In a turbomolecular pump the motor's magnet runs in vacuum while its winding lies in air, and this part is the wall between them. Heights count from its seat, the floor of a 44 mm bore, 6 mm deep, in the pump's base: the magnet's sleeve, 26 mm across, spins at 48,000 rpm from 20 to 49 mm, the motor core, 30.2 mm in bore, stands from 22 to 47 mm, and the top enters a 30 mm bore in the bearing tower, with a 2 mm O-ring at 62.5 mm and a shoulder at 67 mm. The tower is lowered over it, air presses from outside with 0.1 MPa, the magnetic field turns at 800 Hz, the vacuum must reach 1e-8 mbar, and 1,000 are needed a year.

Only 2.1 mm of radius is free between the spinning sleeve and the core. A tube wall of 1.45 mm leaves 0.5 mm inside and 0.15 mm outside. I turn it from PEEK: a metal tube would carry eddy currents at 800 Hz and heat up, while PEEK insulates and gives off little gas. Air pressure puts only 0.1 × 14.95/1.45 = 1.0 MPa into the wall.

The foot is a flange 43.9 mm across and 6 mm high. Its groove leaves 1.55 mm for a 2 mm O-ring cord, a squeeze of 22%. At the top the outside tapers by 0.6 mm over 1.5 mm, so that it slips through the tower's O-ring without cutting it.

The height of 66.7 mm stops 0.3 mm short of the shoulder. The tower thus keeps the can in its seat, yet the plastic can lengthen: 60 K of warming adds 66.7 × 0.000047 × 60 = 0.19 mm.

The part in CadQuery (millimetres):

```python
"""Can. The vacuum wall between magnet and winding."""

import cadquery as cq

TOWER_Z = 111
CAN_R, CAN_T, CAN_FOOT_R, CAN_Z, CAN_TOP_Z = 15, 1.5, 22, 105, 172
GLAND = {1.5: (2.1, 1.3), 2: (2.7, 1.55), 2.5: (3.4, 1.9)}  # O-ring cord: width and depth of its room
CAN_SEAL_Z = (108, 167.5)


def over(foot, *corners):
    """Corners given as (radius, height over the pump's underside), counted anew from a piece's own foot."""
    return [(r, z - foot) for r, z in corners]


def gland(mouth, floor, z, cord):
    """A turned O-ring groove about the height z."""
    width = GLAND[cord][0]
    return cq.Workplane("XY", origin=(0, 0, z - width / 2)).circle(mouth).circle(floor).extrude(width)


WAY_R = CAN_R - CAN_T
CAN_OUT = over(CAN_Z, (CAN_FOOT_R - 0.05, CAN_Z), (CAN_FOOT_R - 0.05, TOWER_Z), (CAN_R - 0.05, TOWER_Z),
               (CAN_R - 0.05, CAN_TOP_Z - 1.8), (CAN_R - 0.65, CAN_TOP_Z - 0.3))
CAN_IN = [(WAY_R, 0), (WAY_R, CAN_OUT[-1][1])]
CAN_GROOVE = gland(CAN_FOOT_R, CAN_FOOT_R - GLAND[2][1], CAN_SEAL_Z[0] - CAN_Z, 2)

can = (
    cq.Workplane("XZ")
    .polyline([*CAN_OUT, *reversed(CAN_IN)])
    .close()
    .revolve(360, (0, 0, 0), (0, 1, 0))
    .cut(CAN_GROOVE)
)

result = can
```
